- Arm that joins the pan drive and the tilt drive of a camera head on a field robot, and turns with the pan axis.
- Datum: the middle of the pan drive's output face; z up along the pan axis, y along the tilt axis.
- Pan output: 48 mm face with a 7.9 mm pilot 4 mm high; four M4 threads on a 28 mm circle. The tilt drive's 3 mm lead runs into the pilot's end.
- Tilt drive: 44 mm round, mounted on a face at y = -80 with its axis at z = 63; four M4 threads on a 32 mm circle. It points toward the pan axis, so that the camera sits over that axis.
- The space between the tilt drive and the pan axis stays open for the camera's cradle and leads.
- Load: 1.6 kg, the tilt drive included, with its centre about 115 mm above the datum; 5 g jolts.
- Outdoors in strong sun; it must not throw glare into the lens. 20 a year.

Two faces at right angles, one level and one upright, make an L. Milling it from a block would turn most of the metal to chips, so I bend a 36 x 13 mm flat bar of 6061, milled from stock 40 x 15. It is annealed and bent, because the hardened alloy may crack, then solution treated, quenched and aged to T6, drilled and powder coated matt black. The pilot hole is masked: a coat of 0.07 mm a side would close it to 7.86 mm, too small for the 7.9 mm pilot.

The inside bend radius is 26 mm, because annealed 6061 this thick wants two thicknesses, or it may crack; 20 mm, about one and a half, would be 6 mm too tight. The upright is flat from z = 39, and the tilt drive's edge starts at z = 41, so the drive seats fully, 2 mm clear of the bend. Both legs run 22 mm past their axes, which covers the screw circles.

A sideways jolt of 78 N at 115 mm gives 9 N m, or 9 MPa in this section. The bar is far stronger than it needs to be, and hardly bends under the camera.

An 8 mm hole centres it on the pan output and lets the tilt drive's lead through; two sets of four 4.5 mm holes take the screws.

CAD program (CadQuery, mm):

```python
"""Yoke."""

import cadquery as cq

TILT_Z = 885
TOP_Z = 704
COLUMN_H = 58
PAN_L = 54
PAN_OUT = 6
PAN_PCD = 28
YOKE_Z = TOP_Z + COLUMN_H + PAN_L + PAN_OUT
YOKE_W, YOKE_T, YOKE_Y, YOKE_BEND, YOKE_END, YOKE_PILOT = 36, 13, -80, 26, 22, 8
TILT_PCD = 32
CLEAR = {3: 3.4, 4: 4.5, 5: 5.5, 6: 6.6, 8: 9}

YOKE_RISE = TILT_Z - YOKE_Z

pan_holes = (
    cq.Workplane("XY")
    .polarArray(PAN_PCD / 2, 45, 360, 4)
    .circle(CLEAR[4] / 2)
    .extrude(YOKE_T)
)
pilot = cq.Workplane("XY").circle(YOKE_PILOT / 2).extrude(YOKE_T)  # the output's pilot
tilt_holes = (
    cq.Workplane("XZ", origin=(0, YOKE_Y, YOKE_RISE))
    .polarArray(TILT_PCD / 2, 45, 360, 4)
    .circle(CLEAR[4] / 2)
    .extrude(YOKE_T)
)

yoke = (
    cq.Workplane("YZ")
    .moveTo(YOKE_END, 0)
    .lineTo(YOKE_Y + YOKE_BEND, 0)
    .tangentArcPoint((YOKE_Y - YOKE_T, YOKE_T + YOKE_BEND), relative=False)
    .lineTo(YOKE_Y - YOKE_T, YOKE_RISE + YOKE_END)
    .lineTo(YOKE_Y, YOKE_RISE + YOKE_END)
    .lineTo(YOKE_Y, YOKE_T + YOKE_BEND)
    .tangentArcPoint((YOKE_Y + YOKE_BEND, YOKE_T), relative=False)
    .lineTo(YOKE_END, YOKE_T)
    .close()
    .extrude(YOKE_W / 2, both=True)
    .cut(pan_holes)
    .cut(pilot)
    .cut(tilt_holes)
)

result = yoke
```
